- Side plate of a fork unit; a knife unit slides on its bare face, 0.15 mm away.
- Datum: nose; x to tail, y to back.
- Outline: curve (0.7,7.2) (15,8.1) (35,9.3) (56,10) (75,9.4) (88,8) (95,6.4) (100,2.3) (101.6,-3) (99.7,-8) (95.5,-11.3); arcs through (70,-9.1) to (45.6,-9.7), (25,-7.1) to (1,-6.4), (0,0.5) to start. Corners R4 tail, R10 mid-belly, R1 nose.
- Flush pins: 2.9 mm at (7,-1.5), (97.3,-2); 2.4 mm at (56,6).
- Carries a stud, 1.9 mm shank, at (87,1.3).
- The knife's stud (neck 3, head 5) rests at (33,-1.3) and comes free at (29,-1.3).
- The knife's plate has 2.4 mm holes at (56,-2.5) and (60,-2.5), for holding it at either end until pushed with 15 to 40 N.
- The fork is open during sliding, leaving the inside empty.
- 30 N on the fork pries at the nose with 2.4 Nm.
- Wet use; 60,000 yearly.

The catch needs a spring, and the plate can be that spring. A slit 1.2 mm wide frees a tongue 21 mm long and 4.5 mm wide. It leans out 0.15 mm to reach the knife's plate and carries a dimple 0.4 mm high with 45° sides. To leave its hole the dimple pushes the tongue back about 0.4 mm into the empty fork slot.

With 0.2 mm of extra set, the force is 0.57 mm × 37 N/mm ≈ 21 N. That gives a sliding push in the 15 to 40 N range, to be tested. The tongue's root sees 21 × 18/0.75 ≈ 500 MPa.

Both this and the prying at the nose call for hard-rolled 301, blanked at 1 mm. The keyhole has a 3.2 mm slot and a 5.4 mm eye toward the nose. Pins and the stud's tail are countersunk flush.

CAD program (FreeCAD, mm):

```python
"""Upper keyhole liner."""

import FreeCAD as App
import Part
from FreeCAD import Vector

LENGTH = 101.6
BACK = [(0.7, 7.2), (15, 8.1), (35, 9.3), (56, 10), (75, 9.4), (88, 8), (95, 6.4), (100, 2.3), (LENGTH, -3), (99.7, -8), (95.5, -11.3)]
REAR_BELLY = [BACK[-1], (70, -9.1), (45.6, -9.7)]
FRONT_BELLY = [REAR_BELLY[-1], (25, -7.1), (1, -6.4)]
NOSE = [FRONT_BELLY[-1], (0, 0.5), BACK[0]]
CORNERS = [(BACK[0], 1), (BACK[-1], 4), (REAR_BELLY[-1], 10), (FRONT_BELLY[-1], 1)]
LINER_T = 1
END_PIN = (2.9, 3, 4.2)
CENTRE_PIN = (2.4, 2.5, 3.2)
STUD_RIVET = (1.9, 2, 2.8)
CENTRE = (56, 6)
PIVOT, REAR = (7, -1.5), (97.3, -2)
FRAME_PINS = [(PIVOT, END_PIN), (CENTRE, CENTRE_PIN), (REAR, END_PIN)]
FRONT_STUD, REAR_STUD, TRAVEL = (33, -1.3), (87, 1.3), 4
KEY_EYE_D, KEY_SLOT_W, STUD_PLAY = 5.4, 3.2, 0.15
TONGUE_ROOT = (38, -2.5)
TONGUE_L = 21
TONGUE_W = 4.5
TONGUE_SLIT = 1.2
DIMPLE_AT, DIMPLE_TOP, DIMPLE_H = (TONGUE_ROOT[0] + 18, TONGUE_ROOT[1]), 1.6, 0.4
DIMPLE_D = DIMPLE_TOP + 2 * DIMPLE_H


def round_corners(part, corners):
    for point, radius in corners:
        corner = Vector(*point, 0)
        edge = min(part.Edges, key=lambda e: e.CenterOfMass.distanceToPoint(corner))
        part = part.makeFillet(radius, [edge])
    return part


def handle_outline():
    back = Part.BSplineCurve()
    back.interpolate([Vector(x, y, -LINER_T / 2) for x, y in BACK])
    arcs = [
        Part.Arc(*[Vector(x, y, -LINER_T / 2) for x, y in points])
        for points in (REAR_BELLY, FRONT_BELLY, NOSE)
    ]
    return Part.Wire([curve.toShape() for curve in (back, *arcs)])


KEYHOLE_SINKS = [(REAR_STUD, STUD_RIVET, -1), *((*pin, 1) for pin in FRAME_PINS)]


def keyhole():
    """The slot that holds the front stud, and the eye that frees it, toward the nose."""
    x, y = FRONT_STUD
    r = KEY_SLOT_W / 2
    a, b = Vector(x - TRAVEL, y - r, -LINER_T), Vector(x, y - r, -LINER_T)
    c, d = Vector(x, y + r, -LINER_T), Vector(x - TRAVEL, y + r, -LINER_T)
    outline = Part.Wire([
        Part.LineSegment(a, b).toShape(),
        Part.Arc(b, Vector(x + r, y, -LINER_T), c).toShape(),
        Part.LineSegment(c, d).toShape(),
        Part.LineSegment(d, a).toShape(),
    ])
    slot = Part.Face(outline).extrude(Vector(0, 0, 2 * LINER_T))
    eye = Part.makeCylinder(KEY_EYE_D / 2, 2 * LINER_T, Vector(x - TRAVEL, y, -LINER_T))
    return slot.fuse(eye)


def tongue_block(length, width, radius):
    """A block from the tongue's root, with its two far corners rounded."""
    x, y = TONGUE_ROOT
    block = Part.makeBox(length, width, 2 * LINER_T, Vector(x, y - width / 2, -LINER_T))
    return round_corners(block, [((x + length, y + s * width / 2), radius) for s in (1, -1)])


def slit():
    """The slit round the detent's tongue."""
    (x, y), side = TONGUE_ROOT, (TONGUE_W + TONGUE_SLIT) / 2
    radius = 2
    outer = tongue_block(TONGUE_L + TONGUE_SLIT, TONGUE_W + 2 * TONGUE_SLIT, radius + TONGUE_SLIT / 2)
    inner = tongue_block(TONGUE_L, TONGUE_W, radius - TONGUE_SLIT / 2)
    ends = [
        Part.makeCylinder(TONGUE_SLIT / 2, 2 * LINER_T, Vector(x, y + s * side, -LINER_T))
        for s in (1, -1)
    ]
    return outer.cut(inner).multiFuse(ends)


def liner(sinks):
    part = Part.Face(handle_outline()).extrude(Vector(0, 0, LINER_T))
    part = round_corners(part, CORNERS)
    part = part.cut(keyhole()).cut(slit())
    for at, (_, hole, head), face in sinks:
        bore = Part.makeCylinder(hole / 2, 2 * LINER_T, Vector(*at, -LINER_T))
        sink = Part.makeCone(head / 2, 0, head / 2, Vector(*at, face * LINER_T / 2), Vector(0, 0, -face))
        part = part.cut(bore).cut(sink)
    return part


TONGUE_SLOPE = STUD_PLAY / TONGUE_L

plate = liner(KEYHOLE_SINKS)
room = Part.makeBox(
    TONGUE_L + 0.1, TONGUE_W + 0.2, 4 * LINER_T,
    Vector(TONGUE_ROOT[0], TONGUE_ROOT[1] - (TONGUE_W + 0.2) / 2, -2 * LINER_T),
)

# the embossed dimple
bump, hollow = (
    Part.makeCone(DIMPLE_D / 2, DIMPLE_TOP / 2, DIMPLE_H, Vector(*DIMPLE_AT, face * LINER_T / 2))
    for face in (1, -1)
)
tongue = plate.common(room).fuse(bump).cut(hollow)
lean = App.Matrix(
    1, 0, 0, 0,
    0, 1, 0, 0,
    TONGUE_SLOPE, 0, 1, -TONGUE_SLOPE * TONGUE_ROOT[0],
    0, 0, 0, 1,
)

result = plate.cut(room).fuse(tongue.transformGeometry(lean))
Part.show(result)
```
